A proximity switch tells a pump's driver that the stroke is nearly over. It needs a mount inside the end hood that can be taken out without disturbing the shaft seal or the moving link plate.

Datum: two level ledges in the hood, z toward the link plate.
- Ledges: M4 tapped holes 33 mm apart, the switch midway between them. Each hole is in the middle of a 14 mm round spot face; toward the wall the casting stands 2 mm higher.
- Switch: M8 x 1, 25 mm long, 8 g, threaded from 5 to 18 mm behind its sensing face; two nuts, 13 mm across flats and 4 mm high.
- Sensing face: z 13.5, adjustable when set to a gauge.
- Link plate: 22 mm wide here, coming down to z 16.
- Hood: floor at z -13, side walls 48 mm apart.
- Traces of acid fumes; 1,200 a year.

The load is only the switch and its cable, so a flat strip across the ledges is enough. It is laser cut from 2 mm stainless steel, which needs no bending and no coat.

The strip is 46 mm long with round ends and fits between the walls. Its ends, 13 mm across, lie in the 14 mm spot faces with 0.5 mm to spare all round. At 13 mm wide it leaves 2.25 mm of metal on each side of the 8.5 mm switch hole.

With the strip at z 0 to 2, the nuts take up z -4 to 6. The switch's thread runs from z -4.5 to 8.5, so both nuts are fully on it and the face can still be shifted a little to suit the gauge.

The two 4.5 mm screw holes are 33 mm apart. A 7 mm screw head then starts 13 mm from the middle, 2 mm outside the link plate's edge, and a key reaches it with the plate in place.

The part in CadQuery (millimetres):

```python
"""Switch bracket."""

import cadquery as cq

BRACKET_T = 2
BRACKET_W = 13
LEDGE_X = 16.5
SWITCH_Y = 55
SWITCH_HOLE = 8.5
CLEARANCE = {4: 4.5, 6: 6.6, 8: 9, 10: 10.5}
LEDGE_PLACES = [(LEDGE_X, SWITCH_Y), (-LEDGE_X, SWITCH_Y)]


bracket = (
    cq.Workplane("XY")
    .slot2D(2 * LEDGE_X + BRACKET_W, BRACKET_W)
    .extrude(BRACKET_T)
)
holes = (
    cq.Workplane("XY")
    .circle(SWITCH_HOLE / 2)
    .pushPoints([(x, 0) for x, _ in LEDGE_PLACES])
    .circle(CLEARANCE[4] / 2)
    .extrude(BRACKET_T)
)

result = bracket.cut(holes)
```
